A lamp inside a valve's terminal box has to be seen from outside. Design the window piece that fills the opening in the cover.

- The cover is 1.2 mm sheet. Its opening is a triangle with 7.6 mm sides, measured before the corners are rounded to 0.6.
- It is fitted from below, must stay in place when the cover is off, and must not push out through the opening.
- Under the cover lies a soft sponge gasket, 2 mm thick, with a 3 mm round hole centred on the opening. It is pressed to 1.3 on the box's rim only; under the opening the box is open and nothing backs the sponge. The light must get past it.
- The top should be flush, so that dirt does not collect and nothing catches.
- Oil and coolant splash on it.
- 20,000 a year.

Light has to pass both the sheet and the gasket, so the lens is one clear moulding in three steps. It is made of a transparent polyamide 12. Polycarbonate is clear and tough too, but coolant and some oils can craze and crack it where moulding or glue leaves it stressed; the polyamide resists them far better. It costs more, but a lens takes only 0.07 g of it.

The top is a triangle 0.1 mm smaller than the opening on every side and 1.2 high, flush with the cover. Below it a round brim, 6.4 across and 0.7 thick, reaches about 1.1 mm past the triangle's flats. It bears on the underside of the sheet, so the lens cannot push out, and it gives the glue a face. The gasket only lies against it from below, so it is the glue that keeps the lens in place.

The brim stops 0.6 mm short of the opening's three corners, and coolant could run in there. A round brim wide enough to cover them would reach over the box's rim, which begins 3.3 mm from the opening's centre, and leave the gasket only 0.6 of its 1.3 mm there. The glue, a two-part epoxy that withstands oil and coolant, therefore also fills the 0.1 mm gap all round the triangle. It is put on the brim and on the triangle's sides, the lens is pressed up until glue shows all round, and the top is wiped flush.

A stub 3 across goes down through the gasket's hole. It ends 3 mm below the cover's underside. The brim pushes the sponge down to 0.7 + 2 = 2.7 mm at most, so the stub still stands 0.3 mm beyond it and the sponge cannot close over the light's path. The stub tapers by 0.6° to leave the mould, which parts under the brim.

The model, in build123d:

```python
"""Lens, moulded in transparent polyamide 12."""

from math import cos, radians, sin, sqrt, tan
from build123d import *

DRAFT = 0.6
LID_T = 1.2
WINDOW_SIDE = 7.6
WINDOW_R = 0.6
LENS_PLAY, BRIM_D, BRIM_T, PIPE_D, PIPE_L = 0.1, 6.4, 0.7, 3, 3  # its brim lies between lid and gasket, and its stub passes the gasket; glue fills the play all round


def section(points):
    """The half section of a round piece about z, from (diameter, z) points."""
    with BuildSketch(Plane.XZ) as half:
        Polygon(*[(d / 2, z) for d, z in points], align=None)
    return half.sketch


def rounded(corners, z=0):
    """A flat outline from (x, y, corner radius) points."""
    with BuildSketch(Plane.XY.offset(z)) as flat:
        Polygon(*[c[:2] for c in corners], align=None)
        for x, y, r in corners:
            if r:
                fillet(flat.vertices().sort_by_distance((x, y, 0))[0], r)
    return flat.sketch


def triangle(side, r, less=0):
    """Three round corners, one of them toward -x."""
    reach = side / sqrt(3) - 2 * less
    return [(-reach * cos(radians(a)), -reach * sin(radians(a)), r - less) for a in (0, 120, 240)]


def cored(d, depth):
    """A moulded round, here the stub, that narrows away from z = 0."""
    with BuildPart() as hole:
        revolve(section([(0, 0), (d, 0), (d - 2 * abs(depth) * tan(radians(DRAFT)), depth), (0, depth)]), Axis.Z)
    return hole.part


with BuildPart() as lens:
    extrude(rounded(triangle(WINDOW_SIDE, WINDOW_R, LENS_PLAY), -BRIM_T), BRIM_T + LID_T)
    revolve(section([(0, 0), (BRIM_D, 0), (BRIM_D, -BRIM_T), (0, -BRIM_T)]), Axis.Z)
    add(cored(PIPE_D, -PIPE_L))

result = lens.part
```
